Hoses and wires follow a cutting head along its beam in a small cable chain. This part holds the chain's moving end behind the beam. Datum: front edge of the carriage plate's top; y rearward, z up, x across.

- Fixing: two M3 threads in the plate's top edge at x = ±5, y = 4. The edge is 8 mm thick.
- It must pass over rollers that reach z = -4, and the beam, whose back is at y = 54.
- Chain: 17 mm wide, held by one 4 mm hole at y = 78. The surface there should be 20 to 25 mm above the plate's edge.
- Loose hoses need places for clips along the way.
- Nothing may reach past y = 90, where a fixed drive housing comes close.
- It carries 0.5 kg.
- Quantity: 600 a year.

The chain sits higher than the carriage and well behind it, so the shape is a step. I cut a 20 mm strip of 1.5 mm DC01 steel by laser and bend it twice to a Z. Powder coating protects it.

The lower leg runs back 47 mm, over the rollers. The strip then rises 21 mm, and the top runs back to y = 83. That puts the chain's surface at z = 22.5 and leaves 3 mm beyond its hole.

The worst bending is where the strip leaves the plate's edge: 4.9 N x 70 mm = 343 N mm. The section modulus is 20 x 1.5² / 6 = 7.5 mm³, so the stress is 46 MPa, low for this steel.

A 4 mm hole at y = 55 and a 3 mm hole at y = 38 take hose clips. Both bends have a 1.5 mm inside radius.

The model, in build123d:

```python
"""Chain bracket. It carries 0.5 kg, and is no handle. The outer hole takes the end of a 10 x 10 cable chain, 17 wide; the next two take hose clips, and the front pair the M3 fixing screws."""

import math
from typing import NamedTuple
from build123d import *

LIGHT_Z = 154
COARSE = {3: 0.5, 4: 0.7, 5: 0.8, 6: 1.0}
CLEAR = {3: 3.4, 4: 4.5, 5: 5.5, 6: 6.6}
CAP_HEAD = {3: (5.5, 2.5), 4: (7, 3), 5: (8.5, 4)}  # ISO 4762: head, key
LEAD_IN = 0.5
PIN_PRESS = 0.02
DOWEL_D = 3
DOWEL_IN = 4.5
DOWEL_PLAY = 0.02
TUBE_H = 45
RAIL_W = 46
PLATE_H, PLATE_T = 46, 8  # underside and thickness of trolleys and carriages
ROLLER_SPAN = 53
BUSH_D = 9
BUSH_HEAD = 14
BUSH_HEAD_T = 2.5
CARRIAGE_HIGH = 39
CARRIAGE_ROLLERS = (60, 48)
MOUNT_T = 3
SHEET_T, BEND_R = 1.5, 1.5
CHAIN_W, CHAIN_RUN, CHAIN_RISE, CHAIN_TOP = 20, 47, 21, 36
CLIP_AT = 8
CHAIN_AT = 31
UP = (0, 0, 1)
REAR = (0, 1, 0)
ON, UNDER = (Align.CENTER, Align.CENTER, Align.MIN), (Align.CENTER, Align.CENTER, Align.MAX)
BOTH = (-1, 1)
PLATE_TOP = PLATE_H + PLATE_T
BEAM_Z = TUBE_H + PLATE_TOP + RAIL_W / 2


def grid(xs, ys, zs):
    return [(x, y, z) for x in xs for y in ys for z in zs]


def pair(span):
    return (-span / 2, span / 2)


def at(point, way=UP, x=None):
    """A place whose z points along way."""
    return Plane(point, x_dir=x, z_dir=way).location


class Holes(NamedTuple):
    """Equal holes: their mouths, the way these look, and the diameter over depth."""

    mouths: list
    way: tuple
    d: float
    depth: float
    pitch: float = 0  # of its thread
    blind: bool = False
    fit: bool = False  # reamed or bored, with a lead-in
    counterbore: tuple = ()  # diameter, depth

    @property
    def core(self):
        return round(self.d - self.pitch, 2)

    @property
    def drilled(self):
        return self.depth + 2 * self.pitch * self.blind

    def places(self, sunk=0):
        """Where the screws' heads bear."""
        return [at(mouth, self.way) * Pos(0, 0, -sunk - (self.counterbore[1] if self.counterbore else 0)) for mouth in self.mouths]


def tapped(mouths, way, d, depth, blind=False, pitch=None):
    return Holes(mouths, way, d, depth, pitch or COARSE[d], blind)


def clearance(mouths, way, screw, depth, sunk=0):
    return Holes(mouths, way, CLEAR[screw], depth, counterbore=(math.floor(CAP_HEAD[screw][0] + 1.5), sunk) if sunk else ())


def dowel_holes(mouths, way, depth=DOWEL_IN + 1, pressed=False, blind=False):
    return Holes(mouths, way, round(DOWEL_D + (-PIN_PRESS if pressed else DOWEL_PLAY), 2), depth, blind=blind, fit=True)


def cut(*patterns):
    """Takes the holes out of the piece that is being built."""
    for holes in patterns:
        mouths = [at(mouth, holes.way) for mouth in holes.mouths]
        with Locations(*[m * Pos(0, 0, -holes.depth) for m in mouths]):
            Cylinder(holes.d / 2, holes.depth + (0 if holes.fit else 0.5), align=ON, mode=Mode.SUBTRACT)
        with Locations(*mouths):
            if holes.drilled > holes.depth:
                Cylinder(holes.core / 2, holes.drilled, align=UNDER, mode=Mode.SUBTRACT)
            if holes.counterbore:
                Cylinder(holes.counterbore[0] / 2, holes.counterbore[1], align=UNDER, mode=Mode.SUBTRACT)
            if holes.fit:
                Cone(holes.d / 2, holes.d / 2 + LEAD_IN, LEAD_IN, align=UNDER, mode=Mode.SUBTRACT)


def outline(corners, plane=Plane.XY):
    """A sketch through corners; a third value rounds that corner."""
    with BuildSketch(plane) as sketch:
        Polygon(*[c[:2] for c in corners], align=None)
        for x, y, radius in (c for c in corners if len(c) == 3):
            fillet(sketch.vertices().sort_by_distance((x, y, 0))[0], radius)
    return sketch.sketch


def bush_seats(xs, y):
    return Holes(grid(xs, [y], [PLATE_T]), UP, BUSH_D, PLATE_T, fit=True, counterbore=(BUSH_HEAD + 0.2, BUSH_HEAD_T))


HEAD_SCREWS = [(x, -24) for x in pair(18)]  # x and z in the head
HEAD_DOWELS = {hand: [(0, -27), (-hand * 13, 2)] for hand in BOTH}  # they pass through the mount into the carriage, and set the head plumb
MOUNT_SCREWS = clearance(grid(pair(39), (-17, 7), [MOUNT_T]), UP, 3, MOUNT_T)  # all four stand clear of the head, which comes off with its mount
MOUNT_DOWELS = dowel_holes([(x, LIGHT_Z - BEAM_Z + z, MOUNT_T) for x, z in sorted({*HEAD_DOWELS[-1], *HEAD_DOWELS[1]})], UP, MOUNT_T)
MOUNT_HEAD_HOLES = clearance([(x, LIGHT_Z - BEAM_Z + z, MOUNT_T) for x, z in HEAD_SCREWS], UP, 4, MOUNT_T)
CARRIAGE_HOLES = {"bushes": bush_seats(pair(CARRIAGE_ROLLERS[0]), -ROLLER_SPAN / 2),
                  "rollers": tapped(grid(pair(CARRIAGE_ROLLERS[1]), [ROLLER_SPAN / 2], [PLATE_T]), UP, 5, PLATE_T),
                  "mount": tapped([(x, y, PLATE_T) for x, y, _ in MOUNT_SCREWS.mouths], UP, 3, PLATE_T),
                  "dowels": dowel_holes([(x, y, PLATE_T) for x, y, _ in MOUNT_DOWELS.mouths], UP, PLATE_T),
                  "head": Holes([(x, y, PLATE_T) for x, y, _ in MOUNT_HEAD_HOLES.mouths], UP, CAP_HEAD[4][0] + 1, PLATE_T),  # room for two screw heads
                  "bracket": tapped(grid(pair(10), [CARRIAGE_HIGH], [PLATE_T / 2]), REAR, 3, 8, blind=True)}
BEND_OUT = BEND_R + SHEET_T
CHAIN_FOOT_HOLES = clearance([(x, PLATE_T / 2, SHEET_T) for x, _, _ in CARRIAGE_HOLES["bracket"].mouths], UP, 3, SHEET_T)
CHAIN_HOLES = Holes([(0, CHAIN_RUN + y, CHAIN_RISE + SHEET_T) for y in (CLIP_AT, CHAIN_AT)], UP, 4, SHEET_T)
CHAIN_HOSE_HOLE = Holes([(0, CHAIN_RUN - 9, SHEET_T)], UP, 3, SHEET_T)

run, rise, end = CHAIN_RUN, CHAIN_RISE, CHAIN_RUN + CHAIN_TOP
side = [(0, 0), (run, 0, BEND_OUT), (run, rise, BEND_R), (end, rise), (end, rise + SHEET_T), (run - SHEET_T, rise + SHEET_T, BEND_OUT), (run - SHEET_T, SHEET_T, BEND_R), (0, SHEET_T)]
with BuildPart() as bracket:
    extrude(outline(side, Plane.YZ), CHAIN_W / 2, both=True)
    cut(CHAIN_FOOT_HOLES, CHAIN_HOLES, CHAIN_HOSE_HOLE)

result = bracket.part
```
